An electrician removes this cover to wire a cord into an outdoor safety switch, then closes it again. There is one at each end, so 80,000 are needed a year.

Lengths x run from the device's middle, heights z from its axis.

- The body is a cylinder of radius 32 mm; the cover continues its surface.
- It lies in a step that starts at x 58.5 and has its upper edge at z −3. A lip of the end wall begins at x 118.7.
- The seat for a 2 mm foam seal has radius 28.6 mm. The foam wants about 30% squeeze.
- A fixed deck faces down at z −14.5. Screws of 3.5 mm go up through it at (71, ±19) and (104, ±19). Their heads are 6.6 mm across, over sealing rings of 7 × 1 mm.
- Tightening torque: 0.8 N m.
- IP55, knocks, mains parts behind it.

Mains parts behind the cover call for an insulating, flame-retardant and tough material: polycarbonate, injection moulded.

The wall is 2 mm, so its inside lies at radius 30. Against the seat at 28.6 that leaves 1.4 mm for the 2 mm foam, which is the 30% wanted. Tightening must not change this. Four bosses, 10.8 mm across, therefore reach in to the deck at z −14.5 and stop there, and the screws load the bosses, not the foam.

Each boss is a well, 7.4 mm wide at its floor, for the head and its sealing ring. The floor is 2 mm thick, with a 3.9 mm hole. The wells widen outward and open along the mould's pull, so no slides are needed.

The cover ends at x 118.4 and keeps 0.3 mm from the step and the lip. It drops in easily and sits flush with the body.

CAD program (CadQuery, mm):

```python
"""Bay cover."""

import math
import cadquery as cq

R = 32
HALF = 120
LIP = 1.3
DRAFT, PLAY = 0.5, 0.3
BAY_X = 58.5
DECK_Z, DECK_T, FLANGE_T, COVER_T = -14.5, 2, 3, 2
BACK_END = HALF - LIP - PLAY
CLEAR_D = 3.9
WELL_D = 7.4
BOSS_Z, SEAT_Z = -5, DECK_Z - DECK_T  # the clearance holes are cut to 1 mm above BOSS_Z, well past the bosses' ends; SEAT_Z is the floor of the screw wells
SHORT_SCREWS, LONG_SCREWS = ([(x, y) for y in (-19, 19)] for x in (71, 104))


def posts(points, d, z0, z1, taper=-DRAFT):
    """Round posts or core pins, d across at z0, that widen (or narrow) toward z1."""
    height = abs(z1 - z0)
    end_r = d / 2 - height * math.tan(math.radians(taper))
    post = cq.Solid.makeCone(d / 2, end_r, height, dir=cq.Vector(0, 0, z1 - z0))
    return (
        cq.Workplane("XY", origin=(0, 0, z0))
        .pushPoints(points)
        .eachpoint(lambda loc: post.moved(loc), useLocalCoordinates=True)
    )


def screw_wells(points):
    """Room for a head and its sealing ring, and the clearance hole above."""
    return posts(points, WELL_D, SEAT_Z, -R - 3).add(posts(points, CLEAR_D, SEAT_Z, BOSS_Z + 1))


def make_cover():
    screws = SHORT_SCREWS + LONG_SCREWS
    top = -FLANGE_T - PLAY
    inset = R * math.tan(math.radians(DRAFT))
    return (
        cq.Workplane("XZ")
        .polyline([
            (BAY_X + PLAY, top),
            (BACK_END, top),
            (BACK_END - inset, top - R),
            (BAY_X + PLAY + inset, top - R),
        ])
        .close()
        .extrude(R + 1, both=True)
        .cut(cq.Workplane("YZ").circle(R - COVER_T).extrude(HALF, both=True))
        .union(posts(screws, WELL_D + 3.4, DECK_Z, -R))
        .intersect(cq.Workplane("YZ").circle(R).extrude(HALF, both=True))
        .cut(screw_wells(screws))
    )


result = make_cover()
```
